Each of a servo motor's twelve stator teeth is a separate stack of sheets, 20 mm long. This part is the last sheet of a stack; the 39 under it will take their outline from it.

- The twelve stacks close to a ring and must register with each other.
- Outside: a frame bored 54.00 mm, shrunk on with 0.02 to 0.06 mm. Inside: a rotor of 33.0 mm, with 0.5 mm of running gap.
- The coil and its film lie between 17.8 and 23.8 mm from the axis.
- The magnets drive about 0.12 mWb through a tooth, alternating at up to 500 Hz.
- The sheet below has two raised pegs, 1.42 mm across and 0.25 mm high, on the tooth's centreline at 19.2 and 22.2 mm from the axis.
- An insulator lies flat on the outer face, with a 1.44 mm peg at 24.8 mm.
- The next stack in the die must come away freely.
- 240,000 a year.

The field reverses, so the sheet is 0.5 mm M400-50A, stamped.

The tooth is 4.6 mm wide: 0.12 mWb over 4.6 × 20 mm is 1.3 T, short of saturation. At the bore it widens to a 6.6 mm shoe, which leaves 2.3 mm between neighbours. The bore is 34 mm and the back 54.04 mm across, for the gap and the shrink.

Two 1.4 mm holes go right through on the tooth's centreline. The pegs below grip in them by 0.02 mm and end halfway up the sheet. The outer face therefore stays flat for the insulator, and nothing stands up to catch the next stack. A 1.5 mm hole takes the insulator's peg.

One edge of the yoke has a round rib of R0.58, the other a groove of R0.6, both 25.8 mm from the axis, so the segments locate each other as the ring closes.

The part in CadQuery (millimetres):

```python
"""Stator end lamination."""

from math import cos, radians, sin, tan
import cadquery as cq

SIZE = 60
HALF = SIZE / 2
SLOTS = 12
SHEET_T = 0.5
SLOT_PITCH = 360 / SLOTS
STATOR_D, STATOR_BORE, SHRINK = 54, 34, 0.04
TOOTH_W, SHOE_W, SHOE_AT, SHOE_SLOPE, YOKE_AT, SLOT_R = 4.6, 6.6, 17.8, 18, 23.8, 0.4
RIB_AT, RIB_R, PEG_AT, PEG_D = 25.8, 0.6, 24.8, 1.5
LOCK_D, TOOTH_LOCKS = 1.4, [(0, 19.2), (0, 22.2)]  # half-sheared pegs lock each sheet to the next


def polar(r, angle):
    return r * cos(radians(angle)), r * sin(radians(angle))


def slope(length, angle):
    return length * tan(radians(angle))


def stator_sheet():
    """One T of the stator, its tooth along +Y, with a rib on one edge of the yoke and a groove on the other."""
    half = SLOT_PITCH / 2
    edge, far = slope(YOKE_AT, half), slope(HALF, half)
    right = [(SHOE_W / 2, 15), (SHOE_W / 2, SHOE_AT - slope((SHOE_W - TOOTH_W) / 2, SHOE_SLOPE)), (TOOTH_W / 2, SHOE_AT), (TOOTH_W / 2, YOKE_AT), (edge, YOKE_AT), (far, HALF)]
    slot_corners = cq.selectors.BoxSelector((-SHOE_W / 2 - 0.1, 16, -1), (SHOE_W / 2 + 0.1, HALF, SHEET_T + 1))
    ring = cq.Workplane("XY").circle((STATOR_D + SHRINK) / 2).circle(STATOR_BORE / 2).extrude(SHEET_T)
    rib = cq.Workplane("XY").moveTo(*polar(RIB_AT, 90 + half)).circle(RIB_R - 0.02).extrude(SHEET_T)
    groove = cq.Workplane("XY").moveTo(*polar(RIB_AT, 90 - half)).circle(RIB_R).extrude(SHEET_T)
    peg_hole = cq.Workplane("XY").moveTo(0, PEG_AT).circle(PEG_D / 2).extrude(SHEET_T)
    return (
        cq.Workplane("XY")
        .polyline(right + [(-x, y) for x, y in right[::-1]])
        .close()
        .extrude(SHEET_T)
        .edges("|Z")
        .edges(slot_corners)
        .fillet(SLOT_R)
        .intersect(ring)
        .union(rib)
        .cut(groove)
        .cut(peg_hole)
    )


locks = cq.Workplane("XY").pushPoints(TOOTH_LOCKS).circle(LOCK_D / 2).extrude(SHEET_T)

result = stator_sheet().cut(locks)
```
